Levelling feet with M16 studs carry a welded machine base and its loading stand, and each stud needs something to screw into at the foot of an upright steel plate. The plates are 6 to 16 mm thick; some run on 15 mm below the place where the stud is held. A lock nut, 24 mm across flats and 8 mm high, is tightened from underneath. The worst load is 6.1 kN straight down, with the loaded base of 2,500 kg standing on four of its feet. With eleven feet per product, 660 are needed a year.

This is a nut that can be welded to a plate, so I saw it from 40 mm square bar in S235, 20 mm long, and tap it M16 right through. Square bar gives a flat side to weld without any milling, and in a corner it touches two plates.

The width comes from the lock nut. Its corners reach 13.9 mm from the stud, and some plates run down beside it. With the thread in the middle of a 35 mm block, the stud stands 17.5 mm from the plate and the nut's corners pass the bare plate by 3.6 mm. That is too little: the weld under the block lies in the same gap, and a fillet with 5 mm legs, usual on the thick plates, stops the nut by 1.4 mm. So the block is 40 mm square, with the stud 20 mm from the plate; that leaves 6.1 mm, and the nut clears the weld by 1.1 mm.

The 20 mm height gives more thread than the stud's own diameter. It also gives the weld some depth against tilting: 6.1 kN at 20 mm is 122 N m, or 6.1 kN in welds along the top and bottom edges.

The model, in build123d:

```python
"""Foot block."""

from build123d import *

FOOT_BLOCK = 40  # keeps the lock nut clear of the weld under the block
FOOT_BLOCK_T = 20
X, Y, Z = Vector(1, 0, 0), Vector(0, 1, 0), Vector(0, 0, 1)
ON_BASE = (Align.CENTER, Align.CENTER, Align.MIN)
CENTRE = [(0, 0)]


def facing(origin, normal):
    """A work plane whose first axis is x, or y if it faces along x."""
    return Plane(origin=origin, x_dir=Y if abs(normal.X) > 0.5 else X, z_dir=normal)


def level(z, normal=Z):
    return facing((0, 0, z), normal)


def spots(plane, points):
    return [plane.location * Pos(*point) for point in points]


def rod(plane, d, z0, z1, points=CENTRE, mode=Mode.ADD):
    with Locations(*spots(plane.offset(z0), points)):
        Cylinder(d / 2, z1 - z0, align=ON_BASE, mode=mode)


def holes(plane, points, d, depth):
    rod(plane, d, -depth, 0, points, Mode.SUBTRACT)


with BuildPart() as nut:
    Box(FOOT_BLOCK, FOOT_BLOCK, FOOT_BLOCK_T, align=ON_BASE)
    holes(level(FOOT_BLOCK_T), CENTRE, 16, FOOT_BLOCK_T)

result = nut.part
```
